- One pole of a mobile robot's charging port. A sprung charger plunger presses on its face each time the robot docks.
- The plunger is 16 mm across. The robot may stop 15 mm to either side and 8 mm high or low.
- The other pole's centre is 76 mm away; keep at least 15 mm of plastic between the two.
- It sits in the front of a 20 mm thick plastic body. 14 mm of plastic remains behind it.
- The current arrives from behind, on the contact's centre, through a 10 mm brass sleeve. A cable lug or a fuse's tab is clamped against the sleeve's far end.
- 54 V, 27 A for hours; indoor air.
- Nothing may stand out of the face. 600 a year.

The face must catch the plunger wherever the robot stops. That needs at least 16 + 2 x 15 = 46 mm across and 16 + 2 x 8 = 32 mm in height. I make it 56 x 36 mm, which leaves 20 mm between the poles.

Copper carries the current easily: across the plate at a hole there are about 197 mm² for 27 A. Bare copper tarnishes and the contact resistance rises, so the plate is nickel plated, after tumbling has taken off the burrs.

The screws, not the current, set the thickness. All three come from behind, so no head stands in the plunger's way. At 6.35 mm an M5 thread has nearly eight turns. Two screws, 16 mm either side of the centre, hold the plate; the middle one clamps the lug or the fuse's tab against the brass sleeve. The plate is milled, with 6 mm corners to suit a milled pocket.

The part in CadQuery (millimetres):

```python
"""Port contact."""

import cadquery as cq

T6 = 6.35
CONTACT = (56, 36)
CONTACT_SCREW = 16

result = (
    cq.Workplane("XY")
    .box(*CONTACT, T6, centered=(True, True, False))
    .edges("|Z")
    .fillet(6)
    .faces(">Z")
    .workplane(origin=(0, 0, T6))
    .pushPoints([(0, 0), (-CONTACT_SCREW, 0), (CONTACT_SCREW, 0)])
    .hole(5)
)
```
